At the rear of the left conveyor a short flat belt, 28 x 2 mm, runs beside the main one. Design what carries it. Datum: the tail roller's axis, and the inner face of the new part, which is bolted to the inner side of a slotted profile 90 mm high. The profile ends 29 mm ahead of the axis. Its middle slot, for M5 nuts, runs 20 mm below the axis.

The rollers are 50 mm across and 30 long on M6 bolts. One turns at the datum and one 556 mm ahead, both on the inner side; the main belt's tail roller shares the rear bolt on the outer side. The front bolt runs on through a 6.6 mm cross hole in the profile, and its nut sits on the outer side. The rear bolt needs 6 mm of adjustment along the belt. Between the rollers the belt must not sag under 120 N of light bars.

A sensor stands inboard on two M3 studs, 3 mm long and 22 apart vertically, centred 81 mm ahead of the axis and 25 below. Resin may drip. 60 a year.

One folded sheet can be both roller bracket and belt support. I use 3 mm stainless steel, since solvent will be used to clean resin off it, and it suits the 3 mm M3 studs, which screw straight into it.

The upright wall is 592 mm long and runs past the profile's end to reach the tail roller. Three 5.5 mm holes meet the middle slot. The front roller has a round 6.6 mm hole; the tail has a 6.6 x 12.6 mm slot for the adjustment.

Along the top a flange turns inward, 25 mm above the axis, level with the rollers' tops, and reaches 30 mm under the 28 mm belt. With 120 N at 15 mm from the wall, spread over 100 mm, the bend sees 1,800 / 150 = 12 MPa.

The flange stops 4 mm short of each roller, so the tail roller can move 3 mm toward it without touching. The wall's ends are cut lower there.

CAD program (build123d, mm):

```python
"""Left outfeed."""

from functools import cache
from build123d import *

RIM = 745
CONVEYOR_H = 90
ROLLER_D = 50
ROLLER_L = 30
ROLLER_Z = RIM + CONVEYOR_H - ROLLER_D / 2
TAIL_Y = 1721
OUTFEED_Y = 1165
OUTFEED_T = 3
TAIL_TRAVEL = 6
OUTFEED_SCREWS = (1260, 1420, 1570)
WORK_SENSOR = (1640, 785)
UP = (0, 0, 1)
RIGHT = (1, 0, 0)
LEFT = (-1, 0, 0)
BACK = (0, 1, 0)
CUT = Mode.SUBTRACT
ON_BASE = (Align.CENTER, Align.CENTER, Align.MIN)
CLEAR = {3: 3.4, 4: 4.5, 5: 5.5, 6: 6.6, 8: 9, 10: 11}


def at(spot, z_dir=UP, x_dir=None):
    return Location(Plane(origin=spot, x_dir=x_dir, z_dir=z_dir))


def both(half):
    return -half, half


def pins(d, spots, way, length, mode=Mode.ADD):
    with Locations(*[at(spot, way) for spot in spots]):
        Cylinder(d / 2, length, align=ON_BASE, mode=mode)


def holes(d, spots, way, depth):
    pins(d, spots, way, depth, CUT)


def slots(width, length, spots, way, along, depth):
    with BuildSketch(mode=Mode.PRIVATE) as slot:
        SlotOverall(length, width)
    for spot in spots:
        extrude(at(spot, way, along) * slot.sketch, depth, dir=way, mode=CUT)


def prism(sketch, plane, span, mode=Mode.ADD):
    """A sketch on a plane, extruded from span[0] to span[1] along its normal."""
    extrude(plane.offset(min(span)) * sketch, abs(span[1] - span[0]), dir=plane.z_dir, mode=mode)


def outline(*corners):
    """A polygon; a corner with a third number is rounded to that radius."""
    with BuildSketch() as sketch:
        area = sum(a[0] * b[1] - b[0] * a[1] for a, b in zip(corners, corners[1:] + corners[:1]))
        Polygon(*[c[:2] for c in (corners if area > 0 else corners[::-1])], align=None)
        for radius in {c[2] for c in corners if len(c) > 2}:
            fillet([sketch.vertices().sort_by_distance((*c[:2], 0))[0] for c in corners if c[2:] == (radius,)], radius)
    return sketch.sketch


def folded(line, t, r=None):
    """Section of bent sheet that lies left of the line; r, or a corner's third number, is the inside radius."""
    points = [Vector(*p[:2]) for p in line]
    runs = [(b - a).normalized() for a, b in zip(points, points[1:])]
    near, far = [], []
    for k, point in enumerate(points):
        before, after = runs[max(k - 1, 0)], runs[min(k, len(runs) - 1)]
        other = point + Vector(-before.Y - after.Y, before.X + after.X) * (t / (1 + before.dot(after)))
        inside, turn = (line[k][2:] or [r or t])[0], before.cross(after).Z
        radii = [(), ()] if abs(turn) < 1e-6 else [(inside + t,), (inside,)][::1 if turn > 0 else -1]
        near.append((point.X, point.Y, *radii[0]))
        far.append((other.X, other.Y, *radii[1]))
    return outline(*near, *far[::-1])


ACROSS = Plane.XZ  # sketch in x and z; spans run toward the front
SENSOR_PITCH = 22


def sensor_holes(place):
    return [tuple((place * Pos(x, 0, 0)).position) for x in both(SENSOR_PITCH / 2)]


WORK_SENSOR_PLACE = at((0, WORK_SENSOR[0] - TAIL_Y, WORK_SENSOR[1] - ROLLER_Z), LEFT, UP)


@cache
def make_right_outfeed():
    """Carries the rollers and the short belt; origin on the tail roller's axis, on the inner face."""
    first, top, low = OUTFEED_Y - TAIL_Y, ROLLER_D / 2, RIM + 6 - ROLLER_Z
    with BuildPart() as bracket:
        prism(folded([(OUTFEED_T, low), (OUTFEED_T, top), (-ROLLER_L, top)], OUTFEED_T), ACROSS, (top + 4, -first - top - 4))
        prism(outline((first - 18, low, 4), (18, low, 4), (18, top - 10, 4), (first - 18, top - 10, 4)), Plane.YZ, (0, OUTFEED_T))
        holes(CLEAR[6], [(0, first, 0)], RIGHT, OUTFEED_T)
        slots(CLEAR[6], CLEAR[6] + TAIL_TRAVEL, [(0, 0, 0)], RIGHT, BACK, OUTFEED_T)
        holes(CLEAR[5], [(0, y - TAIL_Y, RIM + CONVEYOR_H / 2 - ROLLER_Z) for y in OUTFEED_SCREWS], RIGHT, OUTFEED_T)
        holes(3, sensor_holes(WORK_SENSOR_PLACE), RIGHT, OUTFEED_T)
    return bracket.part


@cache
def make_left_outfeed():
    with BuildPart() as bracket:
        add(mirror(make_right_outfeed(), Plane.YZ, mode=Mode.PRIVATE))
    return bracket.part


result = make_left_outfeed()
```
